- Upper half of a battery's vent plug: water is poured in here, while gas must leave through a porous ceramic ring below. Datum: top of the ceramic.
- Ceramic: 35 mm outside, 25 mm bore, edges chamfered 0.8 mm. The joint must be gas-tight.
- Below it the passage is 23.4 mm wide at its narrowest, and gas needs room to rise there.
- Acid: lowest level 110 mm down, density 1.24 kg/L. A guard lies 121.8 mm down.
- Gas pressure across the ceramic: up to 50 Pa. It must not escape through the filling opening.
- Cap: hinge axis 14 mm from the centre and 4.9 mm up, knuckle 9.1 mm long, pin 2 mm. It closes on a rim 3.4 mm up.
- The cap's sprung catch ends in a bead of 1 mm radius, 5.35 mm from the centre opposite the hinge and 6.1 mm down. It must snap in.
- 20,000 a year.

The acid itself closes the filling opening to gas. The tube runs 120 mm down, 10 mm under the lowest level, which gives 1,240 x 9.81 x 0.010 = 122 Pa against 50 Pa. Its end stays 1.8 mm above the guard.

ABS bonds to the ceramic, and moulding makes ring, bowl, tube and hinge in one piece. The bowl narrows from a 19.5 mm mouth to a 12.5 mm throat, and the tube tapers on to 10.4 mm, which also frees the core. With a 1.8 mm wall it leaves about 4 mm all round for rising gas.

A skirt 4 mm deep locates the ceramic with 0.4 mm a side for glue.

In the throat a ledge stands 0.25 mm proud over 60° of arc, just above the bead's widest part. It is low enough to strip off the mould's core.

Two ears, 2.5 mm thick with 2.1 mm holes, hold the pin and leave the knuckle 0.2 mm a side.

CAD program (CadQuery, mm):

```python
"""Funnel. Top ring, bowl, dip tube and hinge ears; origin in the face that sits on the ceramic."""

import cadquery as cq
from math import radians, tan

CASE_DRAFT = 0.5
DRAFT = 1
CERAMIC_PLAY = 0.4
CUP_D = 40
ARRESTOR_D = 35
CUP_ROOT_R = 1
TOP_T, TOP_SKIRT, RIM_D, RIM_H = 2.5, 4, 21.5, 3.4
MOUTH_D, THROAT_D, THROAT_DROP, BOWL_ANGLE, FUNNEL_WALL = 19.5, 12.5, 5.2, 30, 1.8
LEDGE_W, LEDGE_LEAD_IN, LEDGE_RAMP, LEDGE_ARC = 0.25, 0.4, 0.8, 60
DIP_L, DIP_BORE = 120, 10.4  # ends 10 under the lower level line, just over the guard
CAP_T = 3
HINGE_Y, EAR_X, EAR_T, EAR_W, EAR_H, EAR_R = 14, 6, 2.5, 5, 9.5, 2
EAR_HOLE = 2.1
PIN_L = 2 * EAR_X + EAR_T
HINGE_H = RIM_H + CAP_T / 2


def lean(height, draft=CASE_DRAFT):
    """What a drafted wall gives way over its height."""
    return abs(height) * tan(radians(draft))


def turned(points, arc=360):
    """A profile of (radius, z) points, revolved about z."""
    return cq.Workplane("XZ").polyline(points).close().revolve(arc, (0, 0, 0), (0, 1, 0))


def boss(d, start, end):
    """A round boss or bore on z: d across at its start, drafted toward its end."""
    return turned([(0, start), (d / 2, start), (d / 2 - lean(end - start, DRAFT), end), (0, end)])


throat, flare = THROAT_D / 2, tan(radians(BOWL_ANGLE))
bowl_top, crest = (MOUTH_D / 2 - throat) / flare - THROAT_DROP, -THROAT_DROP - LEDGE_LEAD_IN

funnel = boss(CUP_D, -TOP_SKIRT, TOP_T).edges(">Z").fillet(0.5)
recess = boss(ARRESTOR_D + 2 * CERAMIC_PLAY, -TOP_SKIRT, 0).edges(">Z").fillet(CUP_ROOT_R)
funnel = funnel.cut(recess).union(boss(RIM_D, TOP_T, RIM_H))

tube = turned([
    (0, 0), (0, -DIP_L), (DIP_BORE / 2 + FUNNEL_WALL, -DIP_L), (throat + FUNNEL_WALL, -THROAT_DROP),
    (throat + FUNNEL_WALL + THROAT_DROP * flare, 0),
])
funnel = (
    funnel.union(tube)
    .edges("%CIRCLE")
    .filter(lambda e: abs(e.Center().z) < 0.01)
    .sort(lambda e: e.Length())[0]
    .fillet(0.8)
)

bore = turned([
    (0, RIM_H), (0, -DIP_L), (DIP_BORE / 2, -DIP_L), (throat, -THROAT_DROP), (MOUTH_D / 2, bowl_top),
    (MOUTH_D / 2 + lean(RIM_H - bowl_top), RIM_H),
])
funnel = funnel.cut(bore)

# the catch snaps under a short ledge in the throat, low enough to strip off its core
ledge = turned(
    [(throat - LEDGE_W, crest), (throat, crest - LEDGE_RAMP), (throat + LEDGE_W, crest), (throat, -THROAT_DROP)],
    LEDGE_ARC,
).rotate((0, 0, 0), (0, 0, 1), -90 - LEDGE_ARC / 2)
funnel = funnel.union(ledge)

ears = (
    cq.Workplane("XY", origin=(0, 0, TOP_T))
    .pushPoints([(-EAR_X, HINGE_Y), (EAR_X, HINGE_Y)])
    .rect(EAR_T, EAR_W)
    .extrude(EAR_H - TOP_T, taper=DRAFT)
)
funnel = funnel.union(ears).edges(">Z").edges("|X").fillet(EAR_R)

pin = (
    cq.Workplane("YZ", origin=(0, HINGE_Y, HINGE_H))
    .circle(EAR_HOLE / 2)
    .extrude(PIN_L / 2, both=True)
)
result = funnel.cut(pin)
```
